Hoses are clamped to a dry scroll vacuum pump at its inlet and its exhaust. The same connecting piece serves both places, so 6,000 are needed a year.

Heights are from the flat aluminium face round the port, which is on the cast housing at the inlet and on the forged scroll at the exhaust:
- Pump side: an M26 x 1.5 thread, 15 mm deep, on the port's axis. Round its mouth is a recess 31.2 mm across and 1.5 mm deep for a 27 x 2 mm O-ring.
- Hose side: DN 25 ISO-KF, with its end face at 19 mm. A standard clamp must close behind the rim.
- At the exhaust, a plastic cover with a 47 mm opening surrounds the foot. The piece must be unscrewed through that opening before the cover can come off.
- It passes 6 m³/h of air and water vapour. The inlet goes below 0.05 mbar and must not leak.
- Users change hoses often, with metal clamps.

This piece joins a standard vacuum coupling to a threaded aluminium port, in wet gas and under metal clamps. I turn it from 304, which resists both the water and the scratching.

The hose end follows DN 25 ISO-KF: a 40 mm rim with a 15° back, and a recess of 26.2 x 2.5 mm for the centring ring. Between rim and collar the 28 mm neck leaves almost 8 mm for the clamp.

The 36 mm collar covers the O-ring recess with 2.4 mm to spare all round. Its spanner flats, 32 mm apart, start 2.5 mm up; cut to the bottom, they would leave only 0.4 mm there.

A spanner cannot reach those flats inside the exhaust's opening, so a socket for a 17 mm hexagon key is broached into the threaded end. About 2 mm of wall remains between its corners and the thread relief. The socket passes 256 mm², so 6 m³/h flows at 1,670 / 2.56 = 650 cm/s.

CAD program (FreeCAD, mm):

```python
"""Port flange. DN 25 ISO-KF."""

import math

import FreeCAD as App
import Part
from FreeCAD import Vector

KF_D, KF_RIM, KF_TAPER, KF_RECESS, KF_DEEP, KF_NECK, KF_BORE = 40, 3, 15, 26.2, 2.5, 28, 20
PORT_H = 19
COLLAR_D = 36
COLLAR_H = 6.5
COLLAR_AF = 32
PORT_THREAD = 26
PORT_L = 14
SOCKET_AF, SOCKET_Z = 17, -2  # for a hexagon key, since the cover hides the exhaust's flats


def slope(angle):
    return math.tan(math.radians(angle))


def spin(points):
    """Revolves a profile of (radius, length) about the Z axis."""
    corners = [Vector(r, 0, z) for r, z in points]
    face = Part.Face(Part.makePolygon(corners + corners[:1]))
    return face.revolve(Vector(0, 0, 0), Vector(0, 0, 1), 360)


KF_BACK = PORT_H - KF_RIM - (KF_D - KF_NECK) / 2 * slope(KF_TAPER)
PORT_OUT = [(PORT_THREAD / 2 - 1.2, -PORT_L), (PORT_THREAD / 2, 1.2 - PORT_L), (PORT_THREAD / 2, -3), (PORT_THREAD / 2 - 1.1, -3), (PORT_THREAD / 2 - 1.1, 0), (COLLAR_D / 2, 0),
            (COLLAR_D / 2, COLLAR_H), (KF_NECK / 2, COLLAR_H), (KF_NECK / 2, KF_BACK), (KF_D / 2, PORT_H - KF_RIM), (KF_D / 2, PORT_H)]
PORT_IN = [(KF_RECESS / 2, PORT_H), (KF_RECESS / 2, PORT_H - KF_DEEP), (KF_BORE / 2, PORT_H - KF_DEEP), (KF_BORE / 2, SOCKET_Z), (SOCKET_AF / 2 - 1, SOCKET_Z), (SOCKET_AF / 2 - 1, -PORT_L)]
FLAT_Z = 2.5

part = spin(PORT_OUT + PORT_IN)

socket_r = (SOCKET_AF / 2 + 0.1) / math.cos(math.radians(30))  # to the hexagon's corners
corners = [Vector(socket_r * math.cos(math.radians(60 * i)), socket_r * math.sin(math.radians(60 * i)), 0) for i in range(6)]
hexagon = Part.Face(Part.makePolygon(corners + corners[:1]))
part = part.cut(hexagon.extrude(Vector(0, 0, -PORT_L)))

for side in (1, -1):  # spanner flats
    x = min(side * COLLAR_AF / 2, side * KF_D)
    part = part.cut(Part.makeBox(KF_D - COLLAR_AF / 2, 40, COLLAR_H - FLAT_Z, Vector(x, -20, FLAT_Z)))

result = part.removeSplitter()
Part.show(result)
```
